- Compound gear that drives the output wheel of a hobby servo; 100,000 a year.
- Runs greased on a fixed 1.5 mm hardened pin, at up to 210 rpm.
- Datum: its lower end, z = 0, which rests on another gear's end face. From above, a fixed boss 3.8 mm across stops it at z = 8.15.
- Driver: nylon pinion, 9 teeth, module 0.45, 20°, tip 5.2 mm, centres 9.15, z = 5.4 to 9.5; 36 N; ratio 31:9.
- Driven, on the opposite side: nylon wheel, 27 teeth, module 0.6, tip 17.0 mm, centres 11.1, z = 0 to 5.4; 79 N; ratio 27:10.
- Above that wheel stands its shaft, 6.7 mm across.
- Stall can happen at 60 °C.

The small pinion carries 79 N, the larger of the two tooth forces. PBT-GF30 keeps most of its strength at 60 °C, and both mates are nylon, so like does not run on like.

The 31-tooth wheel must pass over the output wheel. It starts at z = 6.0, which leaves 0.6 mm between them, and its 14.8 mm tip circle clears the output shaft by about 0.3 mm. The 10-tooth pinion fills the height below.

A dish, 1.5 mm deep, is sunk in the wheel's top. It leaves a 2 mm web, evens out the wall for moulding, and lets the fixed boss reach down to the thrust face at z = 8.0. The 1.54 mm bore is 8 mm long and carries both tooth forces.

Teeth and bore are moulded in the same half of the tool, so they run true.

CAD program (CadQuery, mm):

```python
"""Third gear. Its pinion points down."""

import math
import cadquery as cq

BORE_LEAD_IN = 0.2  # chamfer at pin bores
FLOOR_R = 0.3
STAGES = [(9, 52, 0.3, 0.45), (11, 50, 0.3, 0.45), (9, 31, 0.45, 0.4), (10, 27, 0.6, 0.1)]
CENTRES = [9.15, 9.15, 9.15, 11.1]
TIP_D = [(3.5, 15.92), (4.12, 15.36), (5.2, 14.82), (7.3, 17.0)]  # pinion, wheel: each mesh has a contact ratio of 1.3 or more
BACKLASH = [0.07, 0.07, 0.04, 0.04]  # shared by pinion and wheel; sizes hold for nylon conditioned in room air
PRESSURE_ANGLE, TIP_CLEARANCE = 20, 0.25  # the clearance in modules; each root is one arc, tangent to both flanks
WHEEL_Z = [23.0, 24.6, 33.4, 27.4]  # undersides of the four wheels
WHEEL_B = [1.0, 2.2, 3.5, 5.4]  # their face widths, which leave 0.6 between gears that overlap
PIN_D = 1.5
BORE_PLAY = 0.04
PIN_BORE = PIN_D + BORE_PLAY
GEAR3_DISH_D, GEAR3_WEB = 9.6, 2.0


def lean(height, angle):
    return height * math.tan(math.radians(angle))


def turned(points):
    """A solid of revolution about the Z axis; points are (radius, z)."""
    return cq.Workplane("XZ").polyline(points).close().revolve(360, (0, 0, 0), (0, 1, 0))


def involute(angle):
    return math.tan(angle) - angle


def gear_plan(z, stage, pinion, toward):
    """Involute teeth of a stage's pinion or wheel. Toward its mate, the pinion shows a tooth and the wheel a gap."""
    small, large, module, shift = STAGES[stage]
    pressure = math.radians(PRESSURE_ANGLE)
    working = math.acos(module * (small + large) / 2 * math.cos(pressure) / CENTRES[stage])
    both_shifts = (small + large) * (involute(working) - involute(pressure)) / (2 * math.tan(pressure))
    count, shift = (small, shift) if pinion else (large, both_shifts - shift)
    tip, mate_tip = (d / 2 for d in (TIP_D[stage] if pinion else TIP_D[stage][::-1]))
    base, root, pitch = module * count / 2 * math.cos(pressure), CENTRES[stage] - mate_tip - TIP_CLEARANCE * module, 2 * math.pi / count
    thickness = math.pi / 2 + 2 * shift * math.tan(pressure) - BACKLASH[stage] / 2 / module
    obliquity = lambda r: math.acos(min(base / r, 1))
    half = lambda r: thickness / count + involute(pressure) - involute(obliquity(r))
    polar = lambda r, angle: (r * math.cos(angle), r * math.sin(angle))
    foot = root  # where the root's arc touches the flank
    for _ in range(20):
        gap = pitch / 2 - half(foot)
        foot = root / (math.cos(gap) - math.sin(gap) * math.tan(math.pi / 4 - (gap + obliquity(foot)) / 2))
    radii = [foot + (tip - foot) * (k / 6) ** 1.5 for k in range(7)]
    plan = cq.Workplane("XY", origin=(0, 0, z))
    for k in range(count):
        middle = math.radians(toward) + pitch * (k if pinion else k + 0.5)
        rising, falling = ([polar(r, middle + side * half(r)) for r in radii] for side in (-1, 1))
        if k == 0:
            plan = plan.moveTo(*rising[0])
        plan = (
            plan.spline(rising[1:], includeCurrent=True)
            .threePointArc(polar(tip, middle), falling[-1])
            .spline(falling[-2::-1], includeCurrent=True)
            .threePointArc(polar(root, middle + pitch / 2), polar(foot, middle + pitch - half(foot)))
        )
    return plan.close()


wheel = WHEEL_Z[2] - WHEEL_Z[3]
top, web = wheel + WHEEL_B[2], wheel + GEAR3_WEB

dish_r = GEAR3_DISH_D / 2
dish = (
    turned([(0, top), (dish_r + lean(top - web, 10), top), (dish_r, web), (0, web)])
    .faces("<Z")
    .edges()
    .fillet(FLOOR_R)
)

bore_r = PIN_BORE / 2
bore = turned([(0, 0), (bore_r + BORE_LEAD_IN * 0.6, 0), (bore_r, BORE_LEAD_IN), (bore_r, web), (0, web)])

result = (
    gear_plan(0, 3, True, 180)
    .extrude(wheel)
    .union(gear_plan(wheel, 2, False, 0).extrude(WHEEL_B[2]))
    .cut(dish)
    .cut(bore)
)
```
